- Joins a mower's blade to its motor shaft. It must run true at 2,400 rpm and stay on after hitting a stone.
- Heights are from the blade's underside.
- Shaft: 8 mm, pointing down, its end at 3. It has a 1 mm deep flat over the last 13 mm and an M4 thread, 10.5 deep, in its end.
- A fixed floor with a shaft seal begins at 18.
- Blade: 1.5 mm thick, 10.2 mm centre hole, four 4.4 mm holes on a 28 mm circle. It is changed often, from below, with M4 screws.
- Peak motor torque 0.6 N m; clockwise from above.
- Sap, water and grit.
- One a mower, 4,000 a year.

Two jobs are kept apart: an end screw holds the hub on, and set screws turn it. The M4 screw pulls a 3 mm floor against the shaft's end, so the blade's height doesn't depend on anyone's setting. Clockwise running tends to tighten that screw.

Two M5 set screws at height 12.5, a quarter turn apart, take the torque; one bears on the flat. 0.6 N m is 150 N at the shaft's surface. The 20 mm neck gives them 6 mm of thread and stops at 17, 1 mm below the seal's floor.

The shaft's M4 thread reaches up to 13.5, so under the flat the set screw presses on just 1 mm of steel. Both set screws therefore carry a locking patch and are tightened to only 1 N m beyond its drag. That presses with about 1,000 N each, or 90 MPa in shear round a 3.5 mm flat point; 4 N m would make it 360 MPa and press the wall into the end screw's thread. At a friction of 0.15 the two still grip with about 500 N, against the 150 N needed.

The blade sits against a 38 mm flange and is centred by a 10 mm spigot. The flange is 6.5 mm thick, which gives the M4 blade screws their thread.

It is turned in stainless steel 303 and weighs about 72 g. In 6061-T6 it would weigh only 24 g, but bare aluminium corrodes against the wet steel of blade and screws, and grit and frequent blade changes wear its M4 threads until they strip and the blade can come off. The blade screws are zinc-plated steel and rust sooner than the hub, so each new blade gets new ones. Neck, 8.02 mm bore and floor are cut in one chucking, so they run true to each other. The blade's seat and spigot lie on the other side: for them the hub is turned round and held by its neck in a collet, before the set screws' holes are drilled, so that they run true to the bore too.

The part in build123d (millimetres):

```python
"""Blade hub, turned in stainless steel 303. An end screw draws its floor against the shaft's end, and two set screws drive it."""

from build123d import *

CUT = Mode.SUBTRACT
BLADE_T = 1.5
BLADE_BOLT_R = 14
HUB_TOP = 17
HUB_FLOOR = 3


def outline(points, plane=Plane.XY):
    """A face through points (u, v) or (u, v, corner radius)."""
    with BuildSketch() as sketch:
        with BuildLine():
            Polyline(*[p[:2] for p in points], close=True)
        make_face()
        for u, v, r in (p for p in points if len(p) > 2 and p[2]):
            fillet(sketch.vertices().sort_by_distance((u, v, 0))[0], r)
    face = sketch.face()
    return plane * (face if face.normal_at().Z > 0 else -face)


def rod(start, way, length, d):
    return Solid.make_cylinder(d / 2, length, Plane(start, z_dir=way))


def turned(points, arc=360):
    """A section (r, z), revolved about z."""
    return Solid.revolve(outline(points, Plane.XZ), arc, Axis.Z)


BLADE_HUB = [(4.7, 0), (5, 0.3), (5, BLADE_T), (19, BLADE_T), (19, 8), (10, 8), (10, HUB_TOP - 0.5), (9.5, HUB_TOP)]
HUB_BORE, HUB_SCREW_Z, END_HOLE_D = [(4.4, HUB_TOP), (4.01, HUB_TOP - 0.4), (4.01, HUB_FLOOR)], 12.5, 4.3

with BuildPart() as hub:
    add(turned([(END_HOLE_D / 2, 0), *BLADE_HUB, *HUB_BORE, (END_HOLE_D / 2, HUB_FLOOR)]))
    with Locations((0, 0, 8)), PolarLocations(BLADE_BOLT_R, 4, -45):
        Hole(2, depth=8)
    add([rod((0, 0, HUB_SCREW_Z), way, 11, 5) for way in ((1, 0, 0), (0, 1, 0))], mode=CUT)

result = hub.part
```
